A robot vacuum reverses into its dock over this floor piece, which has to square the robot up and keep it there while it charges.

Datum: floor, midway between the docked drive wheels; y toward the dock.

- Wheels: 65 mm diameter, 16 mm wide, at x ±115, y 0, about 8 N each. The dock's contacts push the robot away with 2.2 N in all.
- A wet mop cloth lies on the floor: x ±132.5, from y 60.5 back, within radius 162.5. Once docked, it must not touch the piece.
- The brush roller and its skids pass within x ±86, close to the floor.
- Robot's underside: z 11.
- Dock: underside at z 3 from y 175; hollow bosses, 6.6 mm bore, at (±55, 187), closed at z 10 with screw holes from above. Rubber feet begin at x ±64.
- Damp floors. 60,000 a year.

Most of the robot's underside must reach the floor, so the plate is only a frame: open for the roller within x ±96, and open round the mop with 7.5 mm to spare. A 16 mm wheel has 6 mm of play to each side in its 28 mm window, so a robot can park that far off centre; with only 3.5 mm to spare it would lay up to 2.5 mm of wet cloth on the frame. The opening round the mop therefore reaches x ±140, y 53 and radius 170, which leaves 9 mm of frame at each side.

Each wheel drops through a window 28 mm wide, from y −9.5 to 12. The plate there is 1.4 mm thick, and the wheel's chord at that height is 18.9 mm, so the front edge stands right against the tyre. Climbing it takes 0.3 × 8 N per wheel, 4.8 N together, against the contacts' 2.2 N. A higher step would hold better but make leaving harder. The front edge slopes down to 0.5 mm so the wheels roll on.

Beside the mop the frame is 2.6 mm thick, with a low rib along each long side for stiffness. At the back a 3 mm tongue fits between the dock's feet, and two bosses enter its hollow ones. ABS stands damp and moulds flat with all features upright.

CAD program (FreeCAD, mm):

```python
"""Base plate."""

import math
import FreeCAD as App
import Part
from FreeCAD import Vector

SIDES = (1, -1)  # left, right
DRAFT = 0.6
FAR = 200  # beyond the body
PILOT_26 = 2.1
BOSS = 6
TRACK = 230
MOP_W = 131
MOP_Y = 62
MOP_R = 161
FOOT_H = 3
TUB_Y = 175
BASE_T, BASE_FRAME, BASE_BOSS, BASE_SCREWS, HOLLOW_W, HOLLOW_Y = 1.4, 2.6, 10, [(s * 55, 187) for s in SIDES], 28, (-9.5, 12)


def rounded(solid, r):
    """Rounds the upright edges of a prism."""
    return solid.makeFillet(r, [e for e in solid.Edges if e.BoundBox.ZLength > 0.1])


def rect(x0, x1, y0, y1, start, end, r=0):
    box = Part.makeBox(x1 - x0, y1 - y0, end - start, Vector(x0, y0, start))
    return rounded(box, r) if r else box


def poly(points, way):
    return Part.Face(Part.makePolygon(points + points[:1])).extrude(way)


def both(solid):
    """The solid and its mirror image across the centre plane."""
    return [solid, solid.mirror(Vector(0, 0, 0), Vector(1, 0, 0))]


def drafted_rect(x0, x1, y0, y1, start, end):
    """A block that narrows toward the end by the draft."""
    wires = []
    for z in (start, end):
        d = (z - start) * math.tan(math.radians(DRAFT))
        points = [
            Vector(x0 + d, y0 + d, z),
            Vector(x1 - d, y0 + d, z),
            Vector(x1 - d, y1 - d, z),
            Vector(x0 + d, y1 - d, z),
        ]
        wires.append(Part.makePolygon(points + points[:1]))
    return Part.makeLoft(wires, True, True)


def lead_in(d, points, mouth, size=0.3):
    """Chamfers for the mouths of holes, which run down from a level."""
    return [Part.makeCone(d / 2 + size, d / 2 - 0.1, size + 0.1, Vector(x, y, mouth), Vector(0, 0, -1)) for x, y in points]


def bosses(part, points, foot, top, pilot=PILOT_26, d=BOSS):
    """Screw bosses, cored down to their foot."""
    h = top - foot
    taper = h * math.tan(math.radians(DRAFT))
    posts = [Part.makeCone(d / 2, d / 2 - taper, h, Vector(x, y, foot)) for x, y in points]
    cores = [Part.makeCone(pilot / 2, pilot / 2 - taper, h, Vector(x, y, top), Vector(0, 0, -1)) for x, y in points]
    return part.fuse(posts).removeSplitter().cut(cores).cut(lead_in(pilot, points, top))


def mop_outline(out, start, end):
    disc = Part.makeCylinder(MOP_R + out, end - start, Vector(0, 0, start))
    return disc.common(rect(-MOP_W - out, MOP_W + out, MOP_Y - out, FAR, start, end, 6 + out))


def make_base_plate():
    """A frame round the mop. The wheels drop into its hollows, which square the robot and hold it against the contacts; its middle is open for the roller."""
    tongue, front, rear = TRACK / 2 - HOLLOW_W / 2 - 5, -26, TUB_Y + 8
    outline = [Vector(s * x, y, 0) for s in SIDES for x, y in ((134, front), (149, 35), (149, 140), (100, rear))[::s]]
    p = rounded(poly(outline, Vector(0, 0, BASE_FRAME)), 8)
    p = p.fuse(rect(-62.5, 62.5, TUB_Y + 1, rear + 18, 0, FOOT_H, 4)).removeSplitter()  # bears on the tub
    p = p.cut(rect(-FAR, FAR, -FAR, MOP_Y + 8, BASE_T, BASE_FRAME).cut(both(rect(137, FAR, 20, FAR, BASE_T, BASE_FRAME))))
    p = p.cut(poly([Vector(-FAR, y, z) for y, z in ((front, 0.5), (front + 9, BASE_T), (front, BASE_T))], Vector(2 * FAR, 0, 0)))
    p = p.cut(mop_outline(9, 0, BASE_FRAME))  # the mop stays clear through the wheels' side play
    p = p.cut(rect(-tongue, tongue, -FAR, MOP_Y, 0, BASE_FRAME))
    p = p.cut(both(rect((TRACK - HOLLOW_W) / 2, (TRACK + HOLLOW_W) / 2, *HOLLOW_Y, 0, BASE_FRAME, 2)))
    p = p.fuse(both(drafted_rect(146.4, 148, 42, 134, BASE_FRAME, 7)))
    return bosses(p, BASE_SCREWS, FOOT_H, BASE_BOSS).removeSplitter()


result = make_base_plate()
Part.show(result)
```
